A small reducer at the wrist is driven by a belt pulley on a 15 mm shaft. Its open rear needs a cap that holds the shaft's outer bearing and keeps the grease off the belt.

Measure from the reducer's rear face. It has a 60 mm register, 3 mm deep, and four M3 threads on a 66 mm circle. Its own mounting screws sit in 7.5 mm pockets on an 82 mm circle, and must stay reachable.

The bearing, 15 × 24 × 5 mm, lies from 1 to 6 mm inside, with 0.4 kN on it from the belt. A 15 × 22 × 4 mm lip seal goes outside it. The wave generator turns from 4 mm inside; a recess in it, 32 mm across, reaches 7 mm inside.

Outside, the pulley's teeth start at 5 mm and the belt at 6.5 mm. Grease is filled here, with a second opening to vent.

The space is tight both ways: the belt outside, the spinning generator inside. So the cap is a 4 mm flange with a 29 mm nose that reaches into the generator's recess, 1.5 mm clear all round. The nose holds the bearing over 4.5 of its 5 mm.

The seal's 22 mm bore is smaller than the bearing's 24 mm, which leaves a shoulder between them. The lip seal shuts only the shaft's way out, so the flange's face gets liquid gasket where it meets the reducer.

At 74.5 mm across, the flange's edge just meets the pockets of the reducer's mounting screws (82 - 7.5 = 74.5), so these stay free. The four M3 screws are countersunk, and the two M4 threads for filling and venting take plugs that end just below the face, so nothing stands up under the belt.

All the diameters are concentric, so it is turned from 6061-T6 bar, then drilled, countersunk and tapped. At 0.4 kN the bearing doesn't need a steel seat, and its outer ring doesn't turn.

The part in CadQuery (millimetres):

```python
"""Input cap. z counts from the reducer's output face: its rear face lies at z = -30, and +z points into the reducer."""

import cadquery as cq

SEAL_5 = (15, 22, 4)
WAVE_FLANGE = (20, 30)
CLEARANCE = {3: 3.4, 4: 4.5, 5: 5.5, 6: 6.6, 8: 9, 10: 11, 12: 13.5}
FIT = 0.03

WAVE_REAR = -WAVE_FLANGE[1]
INPUT_CAP_FACE = WAVE_REAR - 4
INPUT_BEARINGS = {"6802": (-29, -24), "6800": (-7, -2)}
INPUT_CAP_END = INPUT_BEARINGS["6802"][1] - 0.5

edge = 0.3
flange, spigot, nose = 74.5 / 2, (60 - FIT) / 2, 29 / 2
seal, bore = SEAL_5[1] / 2, 24 / 2
spigot_end = WAVE_REAR + 3
seal_end = INPUT_BEARINGS["6802"][0]

outside = [
    (flange - edge, INPUT_CAP_FACE),
    (flange, INPUT_CAP_FACE + edge),
    (flange, WAVE_REAR - edge),
    (flange - edge, WAVE_REAR),
    (spigot, WAVE_REAR),
    (spigot, spigot_end - edge),
    (spigot - edge, spigot_end),
    (nose, spigot_end),
    (nose, INPUT_CAP_END - edge),
    (nose - edge, INPUT_CAP_END),
]
inside = [
    (seal + edge, INPUT_CAP_FACE),
    (seal, INPUT_CAP_FACE + edge),
    (seal, seal_end - edge),
    (seal + edge, seal_end),
    (bore, seal_end),
    (bore, INPUT_CAP_END - edge),
    (bore + edge, INPUT_CAP_END),
]

result = (
    cq.Workplane("XZ")
    .polyline(outside + inside[::-1])
    .close()
    .revolve(360, (0, 0, 0), (0, 1, 0))
    # cap screws
    .faces("<Z")
    .workplane(origin=(0, 0, INPUT_CAP_FACE))
    .polarArray(66 / 2, 0, 360, 4)
    .cskHole(CLEARANCE[3], 6.72, 90)
    # grease plugs
    .faces("<Z")
    .workplane(origin=(0, 0, INPUT_CAP_FACE))
    .polarArray(47 / 2, 45, 360, 2)
    .hole(4)
)
```
